A camera tray hangs from two tilt shafts, one on each side, and I need the strip that joins shaft to tray on the lens side. The datum is the tilt axis, with the strip running down.

A collar on the shaft has M3 screws 16 mm above and below the axis. A second collar, on the tray's tube, is centred 52 mm below the axis with the same screw spacing. It must slide 4 mm up or down, so that the mechanic can bring the camera's weight onto the axis. Another strip closes the collars 30 mm behind yours.

Tray and camera weigh 1.45 kg and see 3 g on landing, with the lens anywhere from level to straight down. Four strips share this, about 11 N each. Yearly need: 80.

With the lens straight down, the load acts across the strip's thin side, and that case sizes it. With the tray at its lowest, the free length between screws is 24 mm. Taking 11 N at its end gives 264 N mm. At a screw hole, 6.6 mm of width and 2 mm of thickness remain, so the stress is about 60 MPa. That is low for 7075, and the strip stays light.

It is 10 mm wide with round ends and runs from 21 mm above the axis to 91 mm below it. The shaft's collar gets two plain 3.4 mm holes, as its place is fixed. The tray's collar gets two slots that give the 4 mm each way. The lower slot runs on down the tail.

The shape is routed from sheet, holes and slots included, so no second set-up is needed.

The model, in CadQuery:

```python
"""Front hanger."""

import cadquery as cq

PLATE = 2
M3_HOLE = 3.4
CLAMP_PITCH = 32
CLAMP_REACH = 20  # the strip's top end lies 1 mm further than this above the tilt axis
TRAY_DROP = 52
HANGER_W = 10
HANGER_TAIL = 39
HANGER_SLIDE = 4  # each way, to bring the camera's weight onto the tilt axis

top, bottom = CLAMP_REACH + 1, -TRAY_DROP - HANGER_TAIL
upper, lower = -TRAY_DROP + CLAMP_PITCH / 2, -TRAY_DROP - CLAMP_PITCH / 2

plate = (
    cq.Workplane("XY")
    .pushPoints([(0, (top + bottom) / 2)])
    .slot2D(top - bottom, HANGER_W, 90)
    .pushPoints([(0, CLAMP_PITCH / 2), (0, -CLAMP_PITCH / 2)])
    .circle(M3_HOLE / 2)
)
for start, end in ((upper + HANGER_SLIDE, upper - HANGER_SLIDE), (lower + HANGER_SLIDE, bottom + HANGER_W / 2)):
    plate = plate.pushPoints([(0, (start + end) / 2)]).slot2D(start - end + M3_HOLE, M3_HOLE, 90)

result = plate.extrude(PLATE)
```
